A brake coil is wound on this part, then dropped into an iron body and potted in epoxy.

The body has a ring-shaped groove, Ø85 inside, Ø118 outside and 25 deep. At least 1 mm of potting must cover the coil outside and at the groove's open end.

The winding is 2,750 turns of 0.265 mm enamelled wire. It runs on 102 V DC and gives off 37 W when cold, for as long as the motor runs. The iron is earthed, so no wire may touch it at the inner wall or the groove's floor.

Winding tension and hot epoxy are the only loads. We need 4,000 a year.

Copper alone takes 2,750 × 0.0552 = 152 mm², and round wire with enamel fills only about half its room. So I want some 280 mm².

The bobbin is 23 long and sits on the groove's floor, which leaves 2 mm in front for potting. Its cheeks reach Ø115, 1.5 mm short of the outer wall. With walls of 1.3 mm the winding room is 13.5 high and about 20.6 wide, 278 mm².

Glass-filled, flame-retardant PA6 stands the coil's heat and the pull of the wire. It is injection moulded, with two slides forming the winding room, so the cheeks taper by 1° to let them out. The bore is drafted too, and clears the iron core by 0.1 to 0.3 mm.

The model, in CadQuery:

```python
"""Bobbin."""

from math import radians, tan
import cadquery as cq

GROOVE_IN = 42.5
GROOVE_DEPTH = 25
BOBBIN_L = 23
BOBBIN_WALL = 1.3
COIL_R = 57.5


def coil_room(reach):
    """Corners of the room between the bobbin's tapered cheeks."""
    core, front = GROOVE_IN + 0.2 + BOBBIN_WALL, GROOVE_DEPTH - BOBBIN_L
    cheek = BOBBIN_WALL - (reach - core) * tan(radians(1))
    return [(reach, front + cheek), (core, front + BOBBIN_WALL), (core, GROOVE_DEPTH - BOBBIN_WALL), (reach, GROOVE_DEPTH - cheek)]


front, rim = GROOVE_DEPTH - BOBBIN_L, COIL_R
result = (
    cq.Workplane("XZ")
    .polyline([(GROOVE_IN + 0.1, front), (rim, front), *coil_room(rim), (rim, GROOVE_DEPTH), (GROOVE_IN + 0.3, GROOVE_DEPTH)])
    .close()
    .revolve(360, (0, 0, 0), (0, 1, 0))
)
```
